Needed, 500 a year: the upright that carries two solar cells and a circuit board on a spinning desk toy, at up to 400 rpm in dry rooms. Taking the spin axis and the desk top as datum, it stands against a flat back face 6.7 mm behind the axis, which runs from 22.3 to 45.5 mm up and has a pilot for a 1.4 mm screw at 42.5 mm; a capacitor 12.5 mm across touches the same plane from 46.3 to 81.3 mm. The cells' carrier, 6.5 g with them, rests at 94.5 mm, kept square by two ears that fold down astride the upright's top, 8.2 mm apart, and held by an M2 screw 5.5 mm ahead of the axis, whose point reaches down to 89.3 mm, and the board hangs from a face at 87.5 mm on an M2 screw 20.5 mm ahead, while the capacitor's leads rise through the board almost on the axis and must stay free.

One strip can do all of this: up the back, forward under the cells, down, and back over the board. It is 0.8 mm rigid PVC, 8 mm wide, die-cut to about 127 mm and folded hot with three bends of 1.2 mm inside radius.

The folded nose is 7 mm high, as the two seats ask. The upper screw's point ends 1.0 mm above the lower leg. The nose reaches 25 mm ahead of the axis, 4.5 mm past the centre of the board's screw. The lower leg stops 4 mm ahead of the axis, so it stays clear of the capacitor's leads and their solder joints.

Both M2 holes are 2.2 mm. The hole at the back is 1.6 mm, so the small screw turns freely here and draws the mast against its seat. The foot starts at 23 mm, above the fold below the flat face.

The model, in CadQuery:

```python
"""Mast. Its foot is at z = 0, which is 23 mm above the desk; the spin axis is x = y = 0, and the front faces -y."""

import cadquery as cq

SHEET = 0.8  # white rigid PVC
MOTOR_FLATS = 10
STRIP_W = 8
GLUE_LINE = 0.05  # from the axis to the flat face lie half the motor and two layers of its cradle, of the same sheet, each on a glue line
MAST_FOOT = 23
MAST_TOP = 94.5
NOSE_Y = -25
NOSE_H = 7
NOSE_R = 1.2
CHIN_END = -4  # rear end of the nose's lower leg
BACK_SCREW_Z = 42.5  # above the desk; the screw's tip stands over the motor's rear end, and keeps the motor in its cradle
BACK_CLEAR_D = 1.6
CLEAR_D = 2.2
TOP_SCREW_Y = -5.5
BOARD_SCREW_Y = -20.5
CRADLE_HALF = MOTOR_FLATS / 2 + GLUE_LINE + SHEET
CRADLE_BACK = CRADLE_HALF + GLUE_LINE + SHEET
MAST_Y = CRADLE_BACK  # the mast's front face
MAST_BACK = MAST_Y + SHEET
CHIN_Z = MAST_TOP - NOSE_H
NOSE_FOLD = NOSE_R + SHEET

mast = (
    cq.Workplane("YZ")
    # outer face, from the foot over the top to the chin
    .moveTo(MAST_BACK, 0)
    .vLineTo(MAST_TOP - MAST_FOOT - NOSE_FOLD)
    .tangentArcPoint((-NOSE_FOLD, NOSE_FOLD))
    .hLineTo(NOSE_Y + NOSE_FOLD)
    .tangentArcPoint((-NOSE_FOLD, -NOSE_FOLD))
    .vLineTo(CHIN_Z - MAST_FOOT + NOSE_FOLD)
    .tangentArcPoint((NOSE_FOLD, -NOSE_FOLD))
    .hLineTo(CHIN_END)
    # inner face, back to the foot
    .vLine(SHEET)
    .hLineTo(NOSE_Y + NOSE_FOLD)
    .tangentArcPoint((-NOSE_R, NOSE_R))
    .vLineTo(MAST_TOP - MAST_FOOT - NOSE_FOLD)
    .tangentArcPoint((NOSE_R, NOSE_R))
    .hLineTo(MAST_BACK - NOSE_FOLD)
    .tangentArcPoint((NOSE_R, -NOSE_R))
    .vLineTo(0)
    .close()
    .extrude(STRIP_W / 2, both=True)
)

for z, y in ((MAST_TOP - SHEET, TOP_SCREW_Y), (CHIN_Z, BOARD_SCREW_Y)):
    mast = mast.cut(
        cq.Workplane("XY", origin=(0, y, z - MAST_FOOT)).circle(CLEAR_D / 2).extrude(SHEET)
    )

mast = mast.cut(
    cq.Workplane("XZ", origin=(0, 0, BACK_SCREW_Z - MAST_FOOT)).circle(BACK_CLEAR_D / 2).extrude(-MAST_BACK)
)

result = mast
```
